- Sprung arm that presses a centring wheel against a pipe's wall, in a pipeline inspection pig. 240 a year.
- Datum: the pivot, a 16 mm pin at 115 mm from the tool's axis, in a bracket 53 mm wide inside.
- The wheel is 56 mm across and 20 mm wide. Its outer edge must reach 195 mm radius and fold to 150 mm.
- The wheel's axle and its sleeve are 14 mm across where they are held, and 34 mm long overall.
- The bracket's floor lies 10 mm inward of the pivot. An opening in it has edges 22.65 mm ahead and 27.6 mm behind, and these are the stops.
- A torsion spring, 47 mm across and 43 mm long, lies round the pin. Its leg pushes the arm outward about 30 mm behind the pivot, with up to 39 N m.
- The bracket's end wall is 118 mm behind the pivot, or in some places 30 mm ahead.
- Oil or gas, grit, weld beads.

The arm has to straddle a spring at one end and a wheel at the other, so it is a double fork, milled from a 316 block.

With 76 mm between pivot and axle it swings from 43.2° to 5.3°, and the folded wheel ends 104 mm behind the pivot, clear of the end wall. The pivot end is 52 mm wide, 0.5 mm clear in the bracket on each side, with a 44 mm gap for the spring. The wheel end narrows to 34 mm with a gap of 22.2 mm, which leaves cheeks of 5.9 mm for the pressed axle.

A web joins the forks. Its inner part is cut back, so the spring's leg bears under a lip. The leg leaves the coil at a tangent and pushes square to itself, so its lever about the pivot is only 19 mm. At 39 N m it pushes with about 2.05 kN, and the wheel with 520 N.

A heel, sloped by 6.5° in the free position, meets the opening's front edge as the outer stop. The arm's flat underside meets the rear edge when folded. No separate stops are needed.

The model, in FreeCAD:

```python
"""Wheel arm."""

from math import asin, cos, degrees, radians, sin, tan
import FreeCAD as App
import Part
from FreeCAD import Vector


def sind(angle):
    return sin(radians(angle))


def cosd(angle):
    return cos(radians(angle))


def tand(angle):
    return tan(radians(angle))


def asind(ratio):
    return degrees(asin(ratio))


PIVOT_R = 115
PIVOT_D = 16
WHEEL_R = 28
AXLE_SEAT = 14
WHEEL_FREE_R = 195
ARM_LEN, ARM_R, ARM_W, ARM_GAP, ARM_TIP_W, ARM_TIP_GAP = 76, 12.5, 52, 44, 34, 22.2
ARM_WEB_AT, ARM_WEB_X, ARM_TAPER, ARM_HEEL = 31, 6, (37, 49), 6.5
ARM_ANGLE = asind((WHEEL_FREE_R - WHEEL_R - PIVOT_R) / ARM_LEN)
SIDE = App.Rotation(Vector(0, 0, 1), Vector(1, 0, 0), Vector(0, 1, 0))
PLAN = App.Rotation(Vector(0, 1, 0), Vector(0, 0, 1), Vector(1, 0, 0))


def outline(points):
    """A face through the points. A third number rounds that corner."""
    ring = [Vector(p[0], p[1], 0) for p in points]
    corners = []
    for k, here in enumerate(ring):
        if len(points[k]) > 2:
            back = (ring[k - 1] - here).normalize()
            ahead = (ring[(k + 1) % len(ring)] - here).normalize()
            half = degrees(back.getAngle(ahead)) / 2
            radius = points[k][2]
            middle = here + (back + ahead).normalize() * (radius / sind(half) - radius)
            corners.append([here + back * (radius / tand(half)), middle, here + ahead * (radius / tand(half))])
        else:
            corners.append([here])
    edges = []
    for corner, following in zip(corners, corners[1:] + corners[:1]):
        if len(corner) > 1:
            edges.append(Part.Arc(*corner).toShape())
        if (following[0] - corner[-1]).Length > 1e-6:
            edges.append(Part.LineSegment(corner[-1], following[0]).toShape())
    return Part.Face(Part.Wire(edges))


def prism(points, plane, low, high):
    """The outline on a plane, extruded from low to high along the plane's normal."""
    normal = plane.multVec(Vector(0, 0, 1))
    face = outline(points).transformed(App.Placement(normal * low, plane).toMatrix())
    return face.extrude(normal * (high - low))


def mirrored(half):
    """A plan outline from its half at +y."""
    return half + [(-p[0], *p[1:]) for p in reversed(half)]


def bore(z, d):
    """A hole along y through the whole width of the arm."""
    return Part.makeCylinder(d / 2, ARM_W, Vector(0, -ARM_W / 2, z), Vector(0, 1, 0))


length = ARM_LEN
wheel_r = WHEEL_R

normal = 270 - ARM_HEEL - ARM_ANGLE
heel = lambda x: (ARM_R - x * sind(normal)) / cosd(normal)
end, far = length + ARM_R, 2 * length
plan = [(ARM_W / 2, -length), (ARM_W / 2, ARM_TAPER[0], 8), (ARM_TIP_W / 2, ARM_TAPER[1], 10), (ARM_TIP_W / 2, far)]

lever = prism([(heel(-ARM_R), -ARM_R, ARM_R), (end, -ARM_R, ARM_R), (end, ARM_R, ARM_R), (heel(ARM_R), ARM_R, 2)], SIDE, -ARM_W, ARM_W)
lever = lever.common(prism(mirrored(plan), PLAN, -2 * ARM_R, 2 * ARM_R))
lever = lever.cut(prism(mirrored([(ARM_GAP / 2, -length), (ARM_GAP / 2, ARM_WEB_AT, 4.2)]), PLAN, -2 * ARM_R, 2 * ARM_R))
lever = lever.cut(prism(mirrored([(ARM_GAP / 2, 0), (ARM_GAP / 2, ARM_TAPER[0], 4.2)]), PLAN, -2 * ARM_R, ARM_WEB_X))
lever = lever.cut(prism(mirrored([(ARM_TIP_GAP / 2, length - wheel_r - 3, 4.2), (ARM_TIP_GAP / 2, far)]), PLAN, -2 * ARM_R, 2 * ARM_R))
lever = lever.cut(bore(0, PIVOT_D))
lever = lever.cut(bore(length, AXLE_SEAT))

result = lever.removeSplitter()
Part.show(result)
```
